- Job: hold the motor that turns a robot's base by a belt, hold four cable sockets, and let the belt be tightened.
- Datum: the robot's vertical axis at the base plate's top face, with y to the rear and z up.
- Motor: 56.4 mm square, 1.04 kg, shaft down at (0, 131). It has a 38.1 mm pilot, four 5 mm holes on a 47.14 mm square and a 21 mm shaft. Its pulley is 36 mm across.
- The belt runs forward with its middle at z = 18. It is set to 44 N and pulls up to 120 N at stall. Adjustment of 3 mm each way is needed.
- Plate: M4 threads at (±77.5, 110) and (±77.5, 155). Cables come up at (±39, 131).
- In front: the robot's drum turns about the axis and reaches 87 mm from it at the belt's height. The turntable under it reaches 100 mm, up to z = 10.
- Sockets: two with 20 mm and two with 16 mm threads, facing the rear, needing up to 13 mm of depth inside. The plate ends at y = 170.
- The motor's lead must get down to the sockets.
- Indoor use; 150 a year.

One sheet can do all of this: a bridge over the pulley, with a panel folded down at its back. I cut it from 2 mm steel by laser and make five bends, so it needs no tooling of its own.

The bridge is open at the front, where the belt leaves. Its top lies 38 mm above the plate, which leaves the 21 mm shaft 17 mm clear of it and puts the pulley at belt height. The motor stands on top with its shaft through a 38.5 mm hole. Two millimetres hold fewer than three turns of an M4 thread, so press nuts take the motor's screws.

The feet have slots 4.5 mm wide that give 3 mm of travel each way. The whole console slides, so motor and sockets stay fixed to each other. The socket panel stops 2 mm above the plate and does not scrape as it moves.

An 8 mm hole beside the motor takes a grommet for its lead. The edges are tumbled and the sheet is powder coated.

CAD program (FreeCAD, mm):

```python
"""Console. Carries the base motor and the sockets. Its z counts from the desk: the base plate's top face lies at z = 18"""

import math
import FreeCAD as App
import Part
from FreeCAD import Vector

SHRINK = 0.005
PLAY = 0.2  # socket holes are this much wider than the sockets' threads
T5 = (5, 0.42, 0.58, 1.2, 1.32, 0.89, 1.6, 1.6, 0.95, 0)
NEMA23_PITCH = 47.14
NEMA23_PILOT = 38.1
FOOT_H = 10
PLATE_T = 8
PLATE_TOP = FOOT_H + PLATE_T
RING_TEETH = 108
BASE_BELT_TEETH = 124
CONSOLE_T, CONSOLE_BEND, CONSOLE_TOP, CONSOLE_HALF, CONSOLE_FOOT = 2, 2, 56, 69, 84  # behind the drum
CONSOLE_Y0, CONSOLE_Y1, PANEL_HALF, PANEL_Z0 = 99, 166, 64, 20
CONSOLE_BOLTS = [(x, y) for x in (-77.5, 77.5) for y in (110, 155)]
PANEL_Y = CONSOLE_Y1 + CONSOLE_BEND  # inner face of the socket panel
GROMMET_AT, GROMMET_HOLE = (-48, 138), 8  # for the base motor's lead
SOCKETS = {"Turret socket": (20, 8, 1.5, -50, "250 V, 5 A"), "Arm socket": (16, 8, 1, -22, "125 V, 5 A"),
           "Wrist socket": (16, 9, 1, 22, "125 V, 4 A"), "Signal socket": (20, 15, 1, 50, "125 V, 3 A")}
SOCKET_Z = 36
CONSOLE_SLIDE = 6
CLINCH = (5.4, 0.9, 7.9, 2)  # M4 press nut: shank and its length, body and its height
FAR = Vector(0, 1, 0)
UP = Vector(0, 0, 1)


def square_of(pitch):
    return [(x, y) for x in (-pitch / 2, pitch / 2) for y in (-pitch / 2, pitch / 2)]


def pitch_radius(form, teeth):
    return form[0] * teeth / math.tau


def belt_setting(form, teeth, first, second, limits):
    """The distance between two wheels, given by their pitch radii, at which an endless belt is taut.
    The first wheel is printed: the belt lies on it as it is drawn, and is measured round it as it has shrunk."""
    slack, tight = limits
    step = first * (1 + SHRINK) - second
    for _ in range(40):
        setting = (slack + tight) / 2
        lean = math.asin(step / setting)
        length = first * (math.pi + 2 * lean) + second * (math.pi - 2 * lean) + 2 * math.sqrt(setting ** 2 - step ** 2)
        slack, tight = (setting, tight) if length < teeth * form[0] else (slack, setting)
    return setting


def outline(corners):
    """A face with square corners, each given as its point and its bend radius."""
    arcs, ends = [], []
    for k, (point, radius) in enumerate(corners):
        back = (corners[k - 1][0] - point).normalize()
        ahead = (corners[(k + 1) % len(corners)][0] - point).normalize()
        start, end = point + back * radius, point + ahead * radius
        middle = point + (back + ahead) * (radius * (1 - math.sqrt(0.5)))
        arcs.append([Part.Arc(start, middle, end).toShape()] if radius else [])
        ends.append((start, end))
    edges = []
    for k, arc in enumerate(arcs):
        edges += arc
        edges.append(Part.LineSegment(ends[k][1], ends[(k + 1) % len(ends)][0]).toShape())
    return Part.Face(Part.Wire(edges))


def slot(x, y, z, slide, d, height):
    """A slot along y, with slide between the centres of its ends."""
    r, h = d / 2, slide / 2
    a, b = Vector(x + r, y - h, z), Vector(x + r, y + h, z)
    c, e = Vector(x - r, y + h, z), Vector(x - r, y - h, z)
    wire = Part.Wire([
        Part.LineSegment(a, b).toShape(),
        Part.Arc(b, Vector(x, y + h + r, z), c).toShape(),
        Part.LineSegment(c, e).toShape(),
        Part.Arc(e, Vector(x, y - h - r, z), a).toShape(),
    ])
    return Part.Face(wire).extrude(UP * height)


BASE_MOTOR_Y = belt_setting(T5, BASE_BELT_TEETH, pitch_radius(T5, RING_TEETH), pitch_radius(T5, 20), (110, 150))
CLEARANCE = {3: 3.4, 4: 4.5, 5: 5.5, 6: 6.6}
BASE_MOTOR_BOLTS = [(x, BASE_MOTOR_Y + y) for x, y in square_of(NEMA23_PITCH)]

t, r, low, top = CONSOLE_T, CONSOLE_BEND, PLATE_TOP, CONSOLE_TOP

half = [(CONSOLE_HALF - t, top - t, r), (CONSOLE_HALF - t, low, r + t), (CONSOLE_FOOT, low, 0),
        (CONSOLE_FOOT, low + t, 0), (CONSOLE_HALF, low + t, r), (CONSOLE_HALF, top, r + t)]
hat = outline([(Vector(x, CONSOLE_Y0, z), radius)
               for x, z, radius in half + [(-x, z, radius) for x, z, radius in half[::-1]]])
hat = hat.extrude(FAR * (CONSOLE_Y1 - CONSOLE_Y0))

panel = outline([(Vector(-PANEL_HALF, y, z), radius) for y, z, radius in (
    (CONSOLE_Y1 - 1, top - t, 0), (PANEL_Y, top - t, r), (PANEL_Y, PANEL_Z0, 0),
    (PANEL_Y + t, PANEL_Z0, 0), (PANEL_Y + t, top, r + t), (CONSOLE_Y1 - 1, top, 0))])
panel = panel.extrude(Vector(2 * PANEL_HALF, 0, 0))

console = hat.fuse(panel).removeSplitter()

holes = [slot(x, y, low, CONSOLE_SLIDE, CLEARANCE[4], t) for x, y in CONSOLE_BOLTS]
holes.append(Part.makeCylinder((NEMA23_PILOT + 0.4) / 2, t, Vector(0, BASE_MOTOR_Y, top - t)))
for x, y in BASE_MOTOR_BOLTS:
    holes.append(Part.makeCylinder(CLINCH[0] / 2, t, Vector(x, y, top - t)))
for size, _, _, x, _ in SOCKETS.values():
    holes.append(Part.makeCylinder((size + PLAY) / 2, t, Vector(x, PANEL_Y, SOCKET_Z), FAR))
holes.append(Part.makeCylinder(GROMMET_HOLE / 2, t, Vector(*GROMMET_AT, top - t)))

result = console.cut(holes).removeSplitter()
Part.show(result)
```
